A stack of these sheets, 30 mm thick, forms the core of a linear motor's coil unit. Datum: the tooth tips at height 0, in the middle of the core's length.

- Magnets run past below: eight poles of 12 mm face six teeth.
- Six ready-wound coils are pushed on from below. Each has a bore 6.7 mm wide and, with the case floor under it, takes 24 mm of height.
- The carriage bears on the core's top at height 34.
- Two steel keys run through the stack at x ±24 and hold it up. Each has a foot 11 wide and 3.2 high with its underside at 28.2, under a neck 7 wide.

The magnets pull the core down with 500 N, and the flux alternates at up to 125 Hz. We use 60,000 sheets a year.

Sixty thousand a year justify a blanking die, so the whole outline comes out in one stroke from varnished M400-50A strip. At 0.5 mm thick, the sheets keep eddy currents low enough at 125 Hz.

Six teeth over 96 mm stand at 16 mm. They are 6.5 wide, 0.1 mm clear of the coil's bore on each side, and straight to the tip. Pole shoes would stop a wound coil from going on.

The yoke is 12.6 mm high, but the key slots cut into it. The core is open at both ends, so all the flux of an end tooth runs along the yoke, which needs as much height as the tooth has width, 6.5 mm. Just that remains under the slots. With the core's top at the brief's 34 mm, only 3.9 mm would remain, 2.6 mm too few: the flux there would be 6.5 / 3.9 = 1.7 times as dense as in the teeth, and the yoke would saturate before they do. The solid keys can't be counted on to carry the rest, as eddy currents keep much of the flux out of them at 125 Hz. So the core is 36.6 mm high, and the slots lie 2.6 mm higher with its top. The keys keep their shape, with their undersides at 30.8 instead of 28.2.

This asks three things of the carriage's designer. The core's seat must move up 2.6 mm. The M4 screws from the carriage into the keys must be 10 mm long instead of 12, or they strike the yoke before they clamp. The carriage's recess for the keys' ends and the earth lug must be 1 mm deeper.

The slots leave 0.3 mm beside and under the keys' feet. Their lips are 2.6 mm high, and 500 N over four lips gives 500 / (4 × 2.6 × 30) = 1.6 MPa. Every corner has R0.3, which spares the die.

The part in CadQuery (millimetres):

```python
"""Lamination. The sheet lies flat: heights from the tooth tips run along Y, its thickness along Z."""

import cadquery as cq

POLE = 12
TEETH, TOOTH_W, TOOTH_H, CORE_H = 6, 6.5, 24, 36.6  # leaves as much yoke under the key slots as a tooth is wide
TOOTH_PITCH = 4 * POLE / 3
LAMINATION_T = 0.5
LAMINATION_R = 0.3
CORE_L = TEETH * TOOTH_PITCH
TOOTH_XS = [TOOTH_PITCH * (i - (TEETH - 1) / 2) for i in range(TEETH)]
KEY_XS = (TOOTH_XS[1], TOOTH_XS[-2])
KEY_W, KEY_FOOT_H, KEY_NECK_W, KEY_H, KEY_SINK, KEY_PLAY = 11, 3.2, 7, 5.5, 0.3, 0.3
KEY_Z = CORE_H - KEY_SINK - KEY_H


def mirrored(half):
    """A symmetric outline from its half on the positive side."""
    return half + [(-u, v) for u, v in reversed(half)]


def lamination_outline():
    """Six teeth under a yoke with two T-slots for the keys."""
    end, neck, foot = CORE_L / 2, (KEY_NECK_W + KEY_PLAY) / 2, KEY_W / 2 + KEY_PLAY
    floor, lip = KEY_Z - KEY_PLAY, KEY_Z + KEY_FOOT_H
    tooth = [(-TOOTH_W / 2, TOOTH_H), (-TOOTH_W / 2, 0), (TOOTH_W / 2, 0), (TOOTH_W / 2, TOOTH_H)]
    slot = mirrored([(neck, CORE_H), (neck, lip), (foot, lip), (foot, floor)])
    return [
        (-end, TOOTH_H), *[(x + u, v) for x in TOOTH_XS for u, v in tooth], (end, TOOTH_H),
        (end, CORE_H), *[(x + u, v) for x in reversed(KEY_XS) for u, v in slot], (-end, CORE_H),
    ]


result = (
    cq.Workplane("XY")
    .polyline(lamination_outline())
    .close()
    .extrude(LAMINATION_T)
    .edges("|Z")
    .fillet(LAMINATION_R)
)
```
